Four identical posts hold a robot's electronics deck above its base plate. The base plate's top is z = 0 and the deck's underside is at z 155. Both plates have a 5.5 mm hole on the post's axis, for M5 screws that reach 10 to 12 mm into the post.

The worst load comes when someone lifts the robot by the deck's rear edge: each rear post is then pulled with 185 N. The posts also keep the deck from swaying when the robot is pushed.

The end of a battery strap lies 12 mm from the front posts' axes. The space is sheltered but damp. We may want to fix small things along the posts later. That makes 120 posts a year.

Slotted 20 x 20 mm profile in 6063-T6 suits this: it is bought by the length, and only needs cutting to 155 mm and tapping. A turned post would need a bar and more machining for the same job.

Its half width of 10 mm leaves 2 mm to the battery strap. The broad square ends bear flat on both plates, which resists sway better than a thin pillar would.

The profile's 4.2 mm core takes an M5 thread directly. Each end is threaded 14 mm deep, more than the screws' 12. About 185 mm² of section remains there, so 185 N gives 1 MPa.

The four slots take standard nuts for 6 mm slots, so clips can be added without drilling.

The part in CadQuery (millimetres):

```python
"""Lower post."""

import math
import cadquery as cq

PLATE_T = 4
BASE_Z = 47
UPPER_Z = 206
BASE_TOP = BASE_Z + PLATE_T
POST_CORE, POST_THREAD = 4.2, 14


def sin(a):
    return math.sin(math.radians(a))


def cos(a):
    return math.cos(math.radians(a))


def post_section():
    """Slotted 20 x 20 profile for 6 mm slot nuts."""
    side = [(-9, -10), (-3, -10), (-3, -8.2), (-5.5, -8.2), (-5.5, -6.8), (-3, -4.2), (3, -4.2), (5.5, -6.8), (5.5, -8.2), (3, -8.2), (3, -10), (9, -10)]
    return [(round(x * cos(a) - y * sin(a), 2), round(x * sin(a) + y * cos(a), 2)) for a in (0, 90, 180, 270) for x, y in side]


LOWER_POST_L = UPPER_Z - BASE_TOP
length = LOWER_POST_L

post = (
    cq.Workplane("XY")
    .polyline(post_section())
    .close()
    .extrude(length)
    .faces(">Z")
    .workplane(origin=(0, 0, 0))
    .cboreHole(POST_CORE, 5, POST_THREAD)
    .faces("<Z")
    .workplane(origin=(0, 0, 0))
    .hole(5, POST_THREAD)
)

result = post
```
